Lower half of the ring that fixes a landing-leg bracket to a drone arm, two rings to a leg. Measure everything from the axis of the arm, a carbon tube 40 mm across.

- An upper half sits on top. Its two M3 screws come down 24 mm to each side and end 7 mm below the axis.
- Two side plates, 64 mm apart inside, carry the leg. Each has a 3.4 mm hole for this part, 17 mm below the axis.
- The tube has a 4.1 mm hole in its underside. A 4 x 10 mm dowel must stand in it, so that the bracket can't turn or slide.

On a two-footed landing the outboard ring pushes up on the tube with 1.9 kN. The side plates are fitted before the bracket goes onto the arm. 240 a year.

The push goes from the side plates, through this block, into the tube. A solid saddle suits that better than a thin ring. I mill it from 6061, 64 mm wide and 7 mm thick, from 0.5 mm to 27 mm below the axis. Spread over the tube's width, 1.9 kN makes 1900/(40 × 7) = 6.8 MPa, which is gentle on a thin wall.

The depth comes from the dowel. There are 7 mm of metal under the bore, so a 10 mm dowel set flush with the bottom stands 3 mm into the tube. Its hole is 3.98 mm, for a press fit.

The clamp threads are M3, 9 mm deep, and the screws use 6.5 mm of that. The side threads are M3, 8 mm deep and 17 mm down, well below the ends of the clamp holes. If the upper half's side screws take nothing, each one here carries 0.95 kN.

CAD program (build123d, mm):

```python
"""Leg clamp, drawn upside down: the origin is on the arm's axis, y points down from it and z runs along the arm."""

import math
from build123d import *

PITCH = {2.5: 0.45, 3: 0.5, 4: 0.7, 5: 0.8}  # ISO metric coarse
PRESS = 0.02
TUBE_D = 40
CLAMP_W = 55
CLAMP_T = 7
CLAMP_R = 23.5
CLAMP_SLIT = 0.5
CLAMP_SCREW = 24
KNEE_W = 64
SEAT_LUG = 27
SEAT_THREAD = 9
CHEEK_SCREW_Z = -17
CHEEK_THREAD = 8
LEG_KEY = (4, 10)


def tapped(d, depth):
    """A blind thread at the current places, with the tap drill's run-on of three pitches."""
    Hole(d / 2, depth)
    Hole((d - PITCH[d]) / 2, depth + 3 * PITCH[d])


def inside_corners(sketch, radius):
    """The corners of a sketch that lie on a circle about its origin."""
    return [v for v in sketch.vertices() if abs(math.hypot(v.X, v.Y) - radius) < 1e-3 and min(abs(v.X), abs(v.Y)) > 1e-3]


def clamp_half(lug, corner=0, width=CLAMP_W, closed=False):
    """Half a clamp ring with a lug at each side, above the tube's axis."""
    with BuildSketch() as sketch:
        Circle(CLAMP_R)
        Rectangle(width, 2 * lug)
        if corner:
            fillet(inside_corners(sketch, CLAMP_R), corner)
        if not closed:
            Circle(TUBE_D / 2, mode=Mode.SUBTRACT)
        with Locations((0, CLAMP_SLIT)):
            Rectangle(2 * width, width, align=(Align.CENTER, Align.MIN), mode=Mode.INTERSECT)
    return sketch.sketch


section = clamp_half(SEAT_LUG, width=KNEE_W)
with BuildPart() as clamp:
    extrude(section, CLAMP_T / 2, both=True)
    with Locations(*[Location((x, CLAMP_SLIT, 0), (90, 0, 0)) for x in (-CLAMP_SCREW, CLAMP_SCREW)]):
        tapped(3, SEAT_THREAD)
    with Locations(*[Location((way * KNEE_W / 2, -CHEEK_SCREW_Z, 0), (0, 90 * way, 0)) for way in (1, -1)]):
        tapped(3, CHEEK_THREAD)
    with Locations(Location((0, SEAT_LUG, 0), (-90, 0, 0))):
        Hole((LEG_KEY[0] - PRESS) / 2)

result = clamp.part
```
